Design the peg that holds a 2.7 kg centrifuge rotor upright on its bench stand. The rotor is lowered on by hand and lifts straight off.

Heights are from the end face of the rotor's hub, upward into its socket:
- Hub: Ø42 outside. Its end face is a narrow rim round a Ø36.6 recess, 1 deep, which holds a delicate foil disc.
- Socket: mouth Ø25.5, narrowing to Ø22 at 4; Ø22 up to 15; Ø21 from 16 to the floor at 23.
- Two drive pins, Ø3.2 on a 14.5 circle, hang from the floor down to 18, their ends rounded at 1.3. Nothing may touch pins or foil.
- The socket's bare titanium must not be scratched.
- Below, the peg stands on a flat base, from which an M6 screw rises 15.5 mm.

The stand is wiped with ethanol. Yearly number: 300.

Acetal is softer than titanium, so it cannot scratch the socket, and it turns cleanly from rod.

The load goes through a Ø44 shoulder under the hub's rim. The shoulder is flat, so the foil in its recess hangs clear. Above it a Ø21.85 guide, 11.5 mm long, has 0.15 mm of play in the Ø22 bore and keeps the rotor upright.

A cone leads the socket on. Its sides lean 40° from the axis to a Ø7 tip, which finds the Ø25.5 mouth from about 9 mm off centre. The slope also takes the peg between the drive pins with over 0.6 mm to spare, and the tip stops 2.7 mm short of the floor. Corners that meet the socket are blended at 1 mm.

The foot is 11.5 mm tall. From below, the peg is drilled 21 mm deep and tapped M6 for 18 mm, so the screw clamps before it runs out of thread.

The model, in build123d:

```python
"""Stand peg; z = 0 is the foot's underside, on the base, and the hub's end face rests at z = 11.5."""

from math import radians, tan
from build123d import *

EDGE = 0.4
HUB_END = -95  # the hub's end face, from the sealing land on top of the rotor's body
SOCKET_D = 22
STAND_T = 10
LAND_Z = 116.5  # that land's height above the bench
PEG_FOOT_D, PEG_PLAY, PEG_GUIDE_H, PEG_ANGLE, PEG_TIP_D, PEG_BLEND = 44, 0.15, 11.5, 40, 7, 1
PEG_FOOT_H = LAND_Z + HUB_END - STAND_T
SCREW_D = 6
SCREW_PITCH = 1
PEG_THREAD_DEPTH = 18
PEG_DRILL_DEPTH = 21


def slope(angle):
    return tan(radians(angle))


PEG_R, PEG_CONE_Z = (SOCKET_D - PEG_PLAY) / 2, PEG_FOOT_H + PEG_GUIDE_H
PEG_H = PEG_CONE_Z + (PEG_R - PEG_TIP_D / 2) / slope(PEG_ANGLE)
PEG = [(PEG_TIP_D / 2, PEG_H, PEG_BLEND), (PEG_R, PEG_CONE_Z, PEG_BLEND), (PEG_R, PEG_FOOT_H, PEG_BLEND), (PEG_FOOT_D / 2, PEG_FOOT_H, EDGE)]
PEG_FOOT = [(PEG_FOOT_D / 2, EDGE), (PEG_FOOT_D / 2 - EDGE, 0)]


def section(outline):
    """Sketches a turned outline in the xz plane and blends its corners."""
    with BuildSketch(Plane.XZ, mode=Mode.PRIVATE) as sketch:
        Polygon(*[corner[:2] for corner in outline], align=None)
        for r, z, blend in (corner for corner in outline if len(corner) == 3):
            fillet(sketch.vertices().sort_by_distance((r, z))[0], blend)
    return sketch.sketch


with BuildPart() as peg:
    revolve(section([(0, PEG_H), *PEG, *PEG_FOOT, (0, 0)]))
    with Locations(Rot(X=180)):
        Hole(SCREW_D / 2, PEG_THREAD_DEPTH)
        Hole((SCREW_D - SCREW_PITCH) / 2, PEG_DRILL_DEPTH)

result = peg.part
```
